Each side of a robot's wrist has a cast cover, and 600 seals a year are needed under them against overspray and dust. On one side, with the bend axis as datum and y toward the forearm, the land is flat to y = 160 and then falls away at 15°. Its outline is a round of 59 mm radius about the axis, with a bar 100 mm high running toward the forearm, where the land ends at y = 220. The opening inside it is a round of 42.5 mm radius with a bar 70 mm high, to y = 158. Five M3 screws hold the cover: at (−49, 0), at (99, ±42), and on the slope 48 mm past the kink at ±42. The joint closes to 1 mm. The same piece should serve both sides.

With five small screws round an outline more than 250 mm long, the seal has to close under little force, so I use closed-cell sponge, 1.5 mm thick, squeezed to 1 mm.

The land has a kink, but a moulded seal isn't needed for 15°. The piece is cut flat and laid over the edge, where it bends to a radius of about 10 mm. The flat blank allows for that bend, so the two rear holes still meet their screws.

The outline stays 0.5 mm inside the land's edge, and stops 6 mm short of its end at the forearm. The main window matches the opening, and a bridge about 10 mm wide crosses at the kink, with a second window, 38 × 70 mm, on the slope. Along the bar the strips are 14.5 mm wide, which leaves sponge on both sides of the 3.4 mm holes. The shape is the same above and below its centre line, so one cut serves both sides of the wrist.

The part in build123d (millimetres):

```python
"""Wrist gasket, drawn as it lies over the kink, not yet squeezed; the flat blank is what is cut.

x here is the brief's y, and z points out of the wrist from the flat land at z = 0.
"""

import math
from build123d import *

SPONGE_FREE = 1.5
CLEARANCE = {3: 3.4, 4: 4.5, 5: 5.5, 6: 6.6, 8: 9, 10: 11, 14: 15.5}
WRIST_R = 59
WRIST_HIGH = 50
WRIST_KINK = 160
WRIST_SLOPE = 15
GUARD_SCREWS, GUARD_REAR_SCREW = ((-49, 0), (99, 42), (99, -42)), (48, 42)  # the rear pair: along the slope, and up
J5_FLANGE = (80, 9)


def sin(degrees):
    return math.sin(math.radians(degrees))


def tan(degrees):
    return math.tan(math.radians(degrees))


def corners(width, height, centre=(0, 0)):
    return [(centre[0] + a * width / 2, centre[1] + b * height / 2) for a, b in ((1, 1), (-1, 1), (-1, -1), (1, -1))]


def side(x, y=0, z=0):
    """The plane across x at that place; its u and v are y and z."""
    return Plane((x, y, z), x_dir=(0, 1, 0), z_dir=(1, 0, 0))


def rounded_path(points, closed):
    """Corners (place, radius) as runs of a line and an arc: [(start of the arc, its middle, its end)]."""
    runs = []
    for k, (p, r) in enumerate(points):
        if not r or not closed and k in (0, len(points) - 1):
            runs.append((p, p, p))
            continue
        a, b = (points[k - 1][0] - p).normalized(), (points[(k + 1) % len(points)][0] - p).normalized()
        half = a.get_angle(b) / 2
        runs.append((p + a * r / tan(half), p + (a + b).normalized() * (r / sin(half) - r), p + b * r / tan(half)))
    return runs


def figure(points):
    """A flat face through corners (u, v) or (u, v, radius)."""
    if sum(a[0] * b[1] - a[1] * b[0] for a, b in zip(points, [*points[1:], points[0]])) < 0:
        points = points[::-1]
    runs, edges = rounded_path([(Vector(*p[:2]), p[2] if len(p) > 2 else 0) for p in points], True), []
    for (a, m, b), after in zip(runs, runs[1:] + runs[:1]):
        if (a - b).length > 1e-6:
            edges.append(Edge.make_three_point_arc(a, m, b))
        if (b - after[0]).length > 1e-6:
            edges.append(Edge.make_line(b, after[0]))
    return Face(Wire(edges))


def oblong(width, height, radius=0, centre=(0, 0)):
    return figure([(*p, radius) for p in corners(width, height, centre)])


def disc(r, centre=(0, 0)):
    return Face(Wire.make_circle(r, Plane((*centre, 0))))


def cuts(*features):
    return [cutter for feature in features for cutter in feature.cutters()]


Y = Vector(0, 1, 0)


def keyhole(r, half, end, hollow, corner=0):
    """A round about the bend axis with a bar toward the forearm, along x."""
    with BuildSketch() as outline:
        Circle(r)
        Rectangle(end, 2 * half, align=(Align.MIN, Align.CENTER))
        fillet(outline.vertices().filter_by(lambda v: 0 < v.X < r and abs(v.Y) > 1), hollow)
        if corner:
            fillet(outline.vertices().group_by(Axis.X)[-1], corner)
    return outline.face()


def tray_outline():
    return keyhole(J5_FLANGE[0] / 2 + 2.5, 35, WRIST_KINK - 2, 8, 6)


def plate(outline, thickness, windows=(), holes=()):
    """A piece cut from sheet."""
    with BuildPart() as piece:
        with BuildSketch():
            add(outline)
            for window in windows:
                add(window, mode=Mode.SUBTRACT)
        extrude(amount=thickness)
        if holes:
            add(cuts(*holes), mode=Mode.SUBTRACT)
    return piece.part


KINK_R = 10  # the wrist's gasket is cut flat, and bends over the kink of the land
KINK_FROM, KINK_LONG = WRIST_KINK - KINK_R * tan(WRIST_SLOPE / 2), math.radians(WRIST_SLOPE) * (KINK_R + SPONGE_FREE / 2)


def wrist_gasket_blank():
    slope, (along, up) = 2 * KINK_FROM + KINK_LONG - WRIST_KINK, GUARD_REAR_SCREW
    holes = [disc(CLEARANCE[3] / 2, at) for at in (*GUARD_SCREWS, (slope + along, up), (slope + along, -up))]
    return plate(keyhole(WRIST_R - 0.5, WRIST_HIGH - 0.5, slope + along + 8, 24, 2), SPONGE_FREE, [tray_outline(), oblong(along - 10, 70, 6, (slope + along / 2 + 3, 0)), *holes])


blank, kink = wrist_gasket_blank(), Axis((KINK_FROM, 0, -KINK_R), Y)
with BuildPart() as gasket:
    add(blank)
    split(bisect_by=side(KINK_FROM), keep=Keep.BOTTOM)
    revolve(gasket.faces().sort_by(Axis.X)[-1], kink, WRIST_SLOPE)
    add((Pos(-KINK_LONG, 0, 0) * blank.solid().split(side(KINK_FROM + KINK_LONG))).rotate(kink, WRIST_SLOPE))

result = gasket.part
```
